Design the cylindrical body of the upper pod on a turbine display model. Three are needed a year.

Stations are y from the model's centre, positive to the bow; angles run from the top toward the right.
- Outside diameter 120 mm, from y = -371 to 279, without visible joints, in yellow.
- Each end takes a domed cap on an 8 mm spigot, made to suit the bore.
- A cradle underneath holds it with two M4 screws at y = -47 and 27, into a backing piece inside.
- Three hatches have 9.6 mm pegs: y = -290 at 43 degrees, -36 at 0 and 212 at 43.
- A cord socket has a 6.6 mm peg underneath at y = -278.
- A hand may lean on the stern cap's tip, at y = -439, with 100 N.

A plain cylinder 650 mm long is already sold as tube. Sawn ABS tube has no seams to fill, takes paint and glue, and needs only a square cut at each end and some drilling.

The wall is 3 mm. With the hand on the stern cap, the lever to the nearer cradle screw is 392 mm, which makes 39 N m. The section modulus is about 31,500 mm³, so the stress is 1.2 MPa. Bending does not decide the wall.

The bore, nominally 114 mm, stays as it comes. Boring out a thin tube this long would be slow, and the caps can be made to the measured size instead.

Every hole goes through one wall only: two of 4.5 mm for the cradle's screws, three of 10 mm for the hatch pegs and one of 7 mm for the cord socket. Each peg has 0.2 mm of play a side.

The model, in CadQuery:

```python
"""Middle barrel."""

import cadquery as cq

CLEAR = {3: 3.4, 4: 4.5, 5: 5.5, 6: 6.6}  # clearance holes, ISO 273 medium
POD_D = 120
MIDDLE_STERN, MIDDLE_BOW = -371, 279
MIDDLE_HATCHES = [(-290, 43), (-36, 0), (212, 43)]  # y, degrees from the top
HATCH_PEG = 10
POD_SCREW_PITCH = 74
POD_R = POD_D / 2
BARREL_BORE = 114  # nominal; set to the mean bore measured on the tube, before the caps and the backing piece are made to it
FERRULE_PEG = 7
POWER_Y, MIDDLE_CORD_Y, CORD_LEAN = (-45, -30), -278, 30  # where the ferrules stand; on a nacelle they lean inboard from the keel
BRIDLE_Y = 135
SUPPORT_Y = -10


def ferrules(side):
    """Where cords leave a pod, as y and degrees from its top; side is -1 on the left, 1 on the right, 0 in the middle."""
    stations = {-1: (BRIDLE_Y, *POWER_Y), 1: (BRIDLE_Y,), 0: (MIDDLE_CORD_Y,)}[side]
    return [(y, 180 + side * CORD_LEAN) for y in stations]


def middle_holes():
    screws = [(SUPPORT_Y + k * POD_SCREW_PITCH / 2, 180, CLEAR[4]) for k in (-1, 1)]
    return [*screws, *((y, angle, FERRULE_PEG) for y, angle in ferrules(0)), *((y, angle, HATCH_PEG) for y, angle in MIDDLE_HATCHES)]


stern = MIDDLE_STERN
bow = MIDDLE_BOW
holes = middle_holes()

tube = (
    cq.Workplane("XZ", origin=(0, bow, 0))
    .circle(POD_R)
    .circle(BARREL_BORE / 2)
    .extrude(bow - stern)
)
for y, angle, d in holes:
    drill = (
        cq.Workplane("XY")
        .circle(d / 2)
        .extrude(POD_D)
        .rotate((0, 0, 0), (0, 1, 0), angle)
        .translate((0, y, 0))
    )
    tube = tube.cut(drill)

result = tube
```
